If the lifting chain of our welding manipulator breaks, two die springs drive the chain's anchor down and so release a safety pawl. Each spring needs an upper seat on the back of the carriage plate.

The spring is 20 mm in diameter. Its axis runs upright, 6.25 mm behind the plate's face, partly in a recess that ends at the seat. It is 152 mm long when free and 118 mm as fitted, at 39 N/mm, so it pushes up with 34 x 39 = 1330 N. An M8 screw runs down through seat and spring to the anchor. It must slide freely in the seat, as the anchor drops 9 mm. Its 13 mm head also pulls the spring together for fitting, with the seat as its stop. Above the seat the plate has a second recess, 16 mm wide and 1 mm deep, to clear this head.

The column passes 20 mm behind the plate's face. The anchor's edge is 21 mm to one side of the spring's axis. Flux dust; 60 a year.

Only 20 mm is free between carriage and column, and the seat must take 1330 N without giving. A small solid block welded to the plate does that. It is sawn from S235 flat bar and drilled once.

- **15 mm deep.** This leaves 5 mm to the passing column. The spring stands out 1.25 mm further, but the seat and the end of the recess together cover nearly all of its end.
- **28 mm wide.** That is 4 mm more than the spring on each side, and it leaves 7 mm to the anchor.
- **20 mm high.** The load acts 6.25 mm from the plate, so the root bends with 1330 x 6.25 / (28 x 20²/6) = 4.5 N/mm². The weld is the weaker section: with a fillet of 3 mm throat down each side it bears 1330 x 6.25 / (2 x 3 x 20²/6) = 21 N/mm² in bending and 1330 / (2 x 3 x 20) = 11 N/mm² in shear, which is still little for S235.
- **Welded down its two sides only.** The hole comes within 1.75 mm of the plate. A bead along the top could catch the screw or its head and hold the anchor up when the chain breaks; one along the bottom would lie where the spring bears. The side beads are 4.2 mm wide, which leaves 2.8 mm to the anchor.
- **Hole 9 mm, 6.25 mm from the welded face.** It lies on the spring's axis. With 1 mm of play the M8 screw slides even when dusty, and its 13 mm head cannot pass.

The part in build123d (millimetres):

```python
"""Anchor spring seat. The screw that guides the spring slides in it, and draws the spring up for fitting."""

from build123d import *

CLEAR = {4: 4.5, 5: 5.5, 6: 6.6, 8: 9, 10: 11, 12: 13.5, 16: 17.5}
ARREST_T = 12
ARREST_PLAY = 0.25
ANCHOR_SPRINGS = [(s * 37, ARREST_PLAY + ARREST_T / 2) for s in (-1, 1)]
ANCHOR_SEAT_H = 20
CUT = Mode.SUBTRACT
FACING = {"+Z": Rot(0, 0, 0), "-Z": Rot(180, 0, 0), "+X": Rot(0, 90, 0), "-X": Rot(0, -90, 0), "+Y": Rot(-90, 0, 0), "-Y": Rot(90, 0, 0)}


def facing(way, x=0, y=0, z=0):
    """A place whose own z points that way."""
    return Pos(x, y, z) * FACING[way]


def ends(span):
    return tuple(sorted(span)) if isinstance(span, tuple) else (-span / 2, span / 2)


def block(x, y, z, mode=Mode.ADD):
    spans = [ends(span) for span in (x, y, z)]
    with Locations(tuple((low + high) / 2 for low, high in spans)):
        Box(*(high - low for low, high in spans), mode=mode)


def rod(axis, d, span, *spots, mode=Mode.ADD):
    low, high = ends(span)
    with Locations(*[facing("+" + axis, *point(axis, (low + high) / 2, spot)) for spot in spots or [(0, 0)]]):
        Cylinder(d / 2, high - low, mode=mode)


def point(axis, along, spot):
    k = "XYZ".index(axis)
    return [*spot[:k], along, *spot[k:]]


def hole(axis, d, span, *spots):
    rod(axis, d, span, *spots, mode=CUT)


with BuildPart() as seat:
    block(28, (0, 15), (0, ANCHOR_SEAT_H))
    hole("Z", CLEAR[8], (0, ANCHOR_SEAT_H), (0, ANCHOR_SPRINGS[0][1]))

result = seat.part
```
